Background: a patch panel's wiring must be closed off, yet open by hand in seconds. Datum: panel's front face y = 0, lower edge z = 0, middle x = 0; mm.

Requirements:
- Front edge goes under a lip 199 wide, underside z 42.5, rear edge y 7.5; the lip's bend fills the corner up to y 2.7.
- Chassis: floor top z 3; side walls' inner faces x ±108, up to z 14.5, with welds in their front corners; shelf top z 13 behind y 61.
- Clear contents up to z 27.6, and cable clamps up to z 23.2 and y 71.
- Twelve cables, up to 7.5 across, leave along the shelf at 15.9 pitch from x -82.95.
- Two latches pivot at (±102, 86.5), reach 14 forward, and press down at z 16.5. They need something to click into.
- Must be earthed through the chassis without a wire.
- Comes out rearward when tipped 25 degrees.
- At most 0.2 kg; IP20; 30,000 a year.

A thin sheet can be lid, spring and earth contact at once. I choose galvanised steel DX51D, 0.8 thick: 25,000 mm² weighs 0.16 kg, where 1.5 would weigh 0.29. A progressive die makes it; powder follows, masked at the contact creases. The chassis is powder coated too, so its walls must be masked where the creases bear.

The top runs flat under the lip from y 3, clear of the lip's bend. The skirts stand on the floor between y 7.5 and 53, behind the welds. Each has a crease at z 7.5 that bears on the wall, and a toe turned 1.3 inward to lead it in. The program draws the cover free, as it leaves the die. Creases that only touched the walls would give no spring and no sure earth, so each skirt is bent 1 degree further out, which is 0.6 at the crease, and the rear wall leans 0.4 degrees back, to press on the latches' noses. The walls and the latches spring them in; the sizes below are those of the fitted cover.

The rear wall ends at y 73. Its twelve notches are 9 wide and reach z 22, so a 7.5 cable has 1.5 above it and no finger enters.

At each side a foot 8.5 wide turns out to y 77.2, with its top at z 16.5 for the latch. A window 3 wide above it takes the latch's nose, which reaches 0.5 past the wall's outer face.

The part in CadQuery (millimetres):

```python
"""Cover, drawn free: skirts and rear wall are sprung in when it is fitted."""

import cadquery as cq

SHEET = 1.5
LIP_W = 199
LIP_D = 7.5
FLOOR_Z = SHEET
WALL_X = 109.5
SHELF_Z = 13
TIE_SHIFT = 4.5
PITCH, PORTS = 15.9, 6
BLOCK_X = [side * PORTS * PITCH / 2 for side in (-1, 1)]
PORT_X = [(n - (PORTS - 1) / 2) * PITCH for n in range(PORTS)]
ALL_PORT_X = [block + port for block in BLOCK_X for port in PORT_X]
CABLE_X = [x + TIE_SHIFT for x in ALL_PORT_X]  # middles of the cables and of their notches
COVER_T = 0.8  # also the radius of its bends
COVER_W, COVER_Y, COVER_Z = 215, (SHEET + 0.1, 73), 42.2
TONGUE_W, TONGUE_Y = LIP_W + 1, 3  # the top runs flat under the lip, and clears its bend
CREASE_Z, TOE_IN = 7.5, 1.3  # the skirts press their creases on the walls, and their toes lead them in
SKIRT_FREE, BACK_FREE = 0.6, 0.007  # spring: 1 degree, measured at the crease, and the rear wall's slope, 0.4 degrees
SKIRT_Y, SKIRT_Z = (LIP_D, 53, 63), (FLOOR_Z + SHEET, 11.5, 17.5)  # the skirts stand on the floor, clear of the welds
BACK_W, BACK_GAP = 210.2, 0.3  # rear wall
NOTCH_W, NOTCH_Z = 9, 22  # one for each cable
FOOT_W, FOOT_Y, FOOT_Z = 8.5, 77.2, 16.5  # under the latches
CATCH_W, CATCH_Y, CATCH_Z = 3, 74, 20.4  # a latch's nose springs the rear wall 0.4 and clicks into this window
TEETH_W = BACK_W - 2 * (FOOT_W + 2 * COVER_T)
CREASE_X = WALL_X - SHEET - COVER_T / 2 + SKIRT_FREE
SKIRT = [((COVER_W - COVER_T) / 2, COVER_Z - COVER_T / 2), (CREASE_X, CREASE_Z), (CREASE_X - TOE_IN, SKIRT_Z[0] + 0.11)]
SKIRT_OUTLINE = [(COVER_Y[0], COVER_Z), (COVER_Y[0], SKIRT_Z[2]), (SKIRT_Y[0], SKIRT_Z[1]), (SKIRT_Y[0], SKIRT_Z[0]),
                 (SKIRT_Y[1], SKIRT_Z[0]), (SKIRT_Y[2], SHELF_Z), (COVER_Y[1], SHELF_Z), (COVER_Y[1], COVER_Z)]
LATCHES_AT = [(side * 102, 86.5) for side in (-1, 1)]


def bent(workplane, points, thickness, radius):
    """Section of a bent strip, from the corners of its middle line, which turns left at each."""
    points = [cq.Vector(*point) for point in points]
    legs = [(b - a).normalized() for a, b in zip(points, points[1:])]
    outward = [cq.Vector(leg.y, -leg.x) for leg in legs]
    half = thickness / 2
    bends = [(corner - (m + n) * ((radius + half) / (1 + m.dot(n))), m, n)
             for corner, m, n in zip(points[1:-1], outward, outward[1:])]

    start = points[0] + outward[0] * half
    section = workplane.moveTo(start.x, start.y)
    outer = radius + thickness
    for center, m, n in bends:
        a = center + m * outer
        section = section.lineTo(a.x, a.y).threePointArc(center + (m + n).normalized() * outer, center + n * outer)
    for end in (points[-1] + outward[-1] * half, points[-1] - outward[-1] * half):
        section = section.lineTo(end.x, end.y)
    for center, m, n in reversed(bends):
        a = center + n * radius
        section = section.lineTo(a.x, a.y).threePointArc(center + (m + n).normalized() * radius, center + m * radius)
    end = points[0] - outward[0] * half
    return section.lineTo(end.x, end.y).close()


def mirrored(half):
    """An outline from its right half."""
    return half + [(-x, *rest) for x, *rest in reversed(half)]


def leaning(points):
    """Points of the upright rear wall, moved back to where they stand before the latches press on it."""
    return [(y + BACK_FREE * (COVER_Z - COVER_T / 2 - z), z) for y, z in points]


mid, bend = COVER_T / 2, 2 * COVER_T
y, z = COVER_Y[1] - mid, COVER_Z - mid

cover = bent(cq.Workplane("XZ"), mirrored(SKIRT[::-1]), COVER_T, COVER_T).extrude(-COVER_Y[1])
cover = cover.intersect(cq.Workplane("YZ").polyline(SKIRT_OUTLINE).close().extrude(COVER_W, both=True))

# a relief at each end of the rear bend
cover = cover.cut(
    cq.Workplane(origin=(0, COVER_Y[1], COVER_Z)).box(COVER_W - 2 * bend, 2 * (bend + mid), 2 * bend)
)
cover = cover.cut(cq.Workplane(origin=(0, 0, COVER_Z)).box(TONGUE_W, 2 * TONGUE_Y, 2 * bend))

back = leaning([(y, NOTCH_Z), (y, z), (y - 2 * bend, z)])
cover = cover.union(bent(cq.Workplane("YZ"), back, COVER_T, COVER_T).extrude(BACK_W / 2, both=True))
teeth = leaning([(y, SHELF_Z + BACK_GAP), (y, NOTCH_Z)])
cover = cover.union(bent(cq.Workplane("YZ"), teeth, COVER_T, COVER_T).extrude(TEETH_W / 2, both=True))
cover = cover.cut(
    cq.Workplane("XZ", origin=(0, COVER_Y[1] + mid, 0))
    .pushPoints([(x, SHELF_Z) for x in CABLE_X])
    .slot2D(2 * (NOTCH_Z - SHELF_Z), NOTCH_W, 90)
    .extrude(2 * COVER_T)  # right through the leaning wall
)

foot = leaning([(y, NOTCH_Z), (y, FOOT_Z - mid), (FOOT_Y, FOOT_Z - mid)])
for side in (-1, 1):
    foot_plane = cq.Workplane("YZ", origin=(side * (BACK_W - FOOT_W) / 2, 0, 0))
    cover = cover.union(bent(foot_plane, foot, COVER_T, COVER_T).extrude(FOOT_W / 2, both=True))
cover = cover.edges("|Z").edges(">Y").fillet(COVER_T)

cover = cover.cut(
    cq.Workplane(origin=(0, CATCH_Y - bend, SHELF_Z))
    .pushPoints([(x, 0) for x, _ in LATCHES_AT])
    .box(CATCH_W, 2 * bend, CATCH_Z - SHELF_Z, centered=(True, True, False))
)

result = cover
```
